Inside the bush of a sprung spindle we need one loose piece that seats the spring and limits how far the user can pull. Measure from the inner face of the bush's floor.

- The bush bore is 12 mm. A 1.5 mm air vent in its wall, centred 1.25 mm from the floor, must not be closed.
- The spindle's 7.49 mm shank slides through the middle.
- The spindle's shoulder, flat from 6.7 to 11.4 mm diameter, stands 28.8 mm from the floor with a cartridge loaded. It must stop after a 15 mm pull.
- The spring between them is 11.5 mm outside and 9.8 mm inside, and is solid at 9.4 mm.

The spring presses with up to 20 N. Allow 100 N for a hard pull against the stop. The piece is moved by hand to another spindle when the user changes calibre. We build 4,000 gauges a year, one piece in each.

The stop position gives the length directly: 28.8 − 15 = 13.8 mm from the floor.

A sleeve of that height stands inside the spring and meets the spindle's shoulder. It is 9.5 mm outside, so the coils clear it by 0.15 mm a side. Its 7.7 mm hole clears the shank. The end ring is 24 mm², so a 100 N pull gives only 4 MPa.

At the floor a flange, 11.5 mm across and 1 mm thick, carries the spring. At full pull the spring still has 12.8 mm, against 9.4 mm solid, so the sleeve stops the hand and not the coils. The vent reaches 2 mm from the floor, and the thin flange leaves its upper two thirds open.

The 0.25 mm gap round the flange lets the piece drop in and out by hand. It is turned from brass C360, drilled, parted off and tumbled to remove burrs.

The model, in CadQuery:

```python
"""Spindle collar. The flange's face on the bush's floor is at z = 0, and the sleeve runs towards -Z, to z = -13.8."""

import cadquery as cq

FRAME_X = 100  # half the length
KNOB_GAP, KNOB_PULL = 3.2, 15
BULLET_SPINDLE_L = 61
NOSE_L = 26
NOSE_X = FRAME_X + KNOB_GAP - BULLET_SPINDLE_L
BUSH_FLOOR = 3
COLLAR_D, COLLAR_T, COLLAR_SLEEVE_D, COLLAR_HOLE = 11.5, 1, 9.5, 7.7
SPRING_X, COLLAR_X = NOSE_X + NOSE_L, FRAME_X - BUSH_FLOOR
SPRING_L = COLLAR_X - COLLAR_T - SPRING_X
COLLAR_SLEEVE_L = SPRING_L - KNOB_PULL

# spring seat and pull stop, which lies on the bush's floor
collar = (
    cq.Workplane("XY")
    .circle(COLLAR_D / 2)
    .extrude(-COLLAR_T)
    .union(
        cq.Workplane("XY")
        .circle(COLLAR_SLEEVE_D / 2)
        .extrude(-(COLLAR_T + COLLAR_SLEEVE_L))
    )
    .faces(">Z")
    .workplane(origin=(0, 0, 0))
    .hole(COLLAR_HOLE)
)

result = collar
```
